This is the top knob of a centrifuge rotor, turned by a gloved hand to clamp the rotor to its spindle. Take heights from the clamping face of the screw that it drives.

- Screw: collar 13 mm across up to +1.5 mm, then a knurled head of 9.54 mm up to +13.5 mm.
- Just below, with its top at −0.8 mm, is the lid's knob, 56 mm across. Gloved fingers must be able to grip that one too.
- Room above: 35 mm.
- Torque: up to 3 N m.
- People lift the loaded rotor by this knob: 75 N.
- Ethanol, detergent, steam at 121 °C.
- 600 pieces a year.

The knob must give a firm grip and still leave the lid's knob free. I make it a star, 22 mm in radius and 9 mm thick, on a 15 mm stem. It stands 9.8 mm above the lower knob and leaves 6 mm of that knob showing all round.

Seven lobes stop a wet glove from slipping. At 3 N m the hand pushes with about 3,000 / 44 = 68 N a side. The flutes are 3 mm deep with a 12 mm radius, wide enough for an ordinary cutter, and the lobes are rounded at 3 mm.

The material is 6061-T6, turned, milled and anodised, which stands steam. The 9.5 mm bore is pressed over the screw's head for 12 mm, with a 0.4 mm chamfer to start it. A dished top runs down to the end of the head. Lifting pulls on the press fit alone, so a pull test must prove it.

CAD program (FreeCAD, mm):

```python
"""Spindle knob."""

import math

import FreeCAD as App
import Part
from FreeCAD import Vector

EDGE = 0.4
LOBES, STAR_R, FLUTE_R, FLUTE_DEPTH, LOBE_FILLET = 7, 22, 12, 3, 3
STAR_TOP, STAR_T, STAR_EDGE, DISH_D, CORE_D, CORE_TOP = 18, 9, 2, 27, 9.5, 13.5
STEM_D = 15
STEM_FILLET = 2
COLLAR_T = 1.5


def polar(r, angle, z):
    return Vector(r * math.cos(angle), r * math.sin(angle), z)


def star_outline(z):
    pitch = 2 * math.pi / LOBES
    flute_pos = STAR_R - FLUTE_DEPTH + FLUTE_R
    # Lobe fillets touch the rim from inside and the flute from outside
    fillet_pos = STAR_R - LOBE_FILLET
    half = math.acos(
        (fillet_pos**2 + flute_pos**2 - (FLUTE_R + LOBE_FILLET) ** 2)
        / (2 * fillet_pos * flute_pos)
    )
    edges = []
    for i in range(LOBES):
        a = i * pitch
        flute = polar(flute_pos, a, z)
        rim, mid, root = [], [], []
        for b in (a - half, a + half):
            centre = polar(fillet_pos, b, z)
            outward = polar(1, b, 0)
            inward = (flute - centre).normalize()
            rim.append(polar(STAR_R, b, z))
            mid.append(centre + (outward + inward).normalize() * LOBE_FILLET)
            root.append(centre + inward * LOBE_FILLET)
        next_rim = polar(STAR_R, a + pitch - half, z)
        edges += [
            Part.Arc(rim[0], mid[0], root[0]).toShape(),
            Part.Arc(root[0], polar(STAR_R - FLUTE_DEPTH, a, z), root[1]).toShape(),
            Part.Arc(root[1], mid[1], rim[1]).toShape(),
            Part.Arc(rim[1], polar(STAR_R, a + pitch / 2, z), next_rim).toShape(),
        ]
    return Part.Face(Part.Wire(edges))


neck = STAR_TOP - STAR_T
knob = star_outline(neck).extrude(Vector(0, 0, STAR_T))
knob = knob.makeFillet(STAR_EDGE, [e for e in knob.Edges if isinstance(e.Curve, Part.Circle)])

stem = Part.makeCylinder(STEM_D / 2, neck - COLLAR_T, Vector(0, 0, COLLAR_T))
knob = knob.fuse(stem).removeSplitter()
stem_edges = [
    e
    for e in knob.Edges
    if isinstance(e.Curve, Part.Circle)
    and abs(e.Curve.Radius - STEM_D / 2) < 1e-4
    and abs(e.CenterOfMass.z - neck) < 1e-4
]
knob = knob.makeFillet(STEM_FILLET, stem_edges)

dish = Part.makeCone(CORE_D / 2, DISH_D / 2, STAR_TOP - CORE_TOP, Vector(0, 0, CORE_TOP))
bore = Part.makeCylinder(CORE_D / 2, CORE_TOP - COLLAR_T, Vector(0, 0, COLLAR_T))
countersink = Part.makeCone(CORE_D / 2 + EDGE, CORE_D / 2, EDGE, Vector(0, 0, COLLAR_T))
knob = knob.cut(dish).cut(bore).cut(countersink)

result = knob
Part.show(result)
```
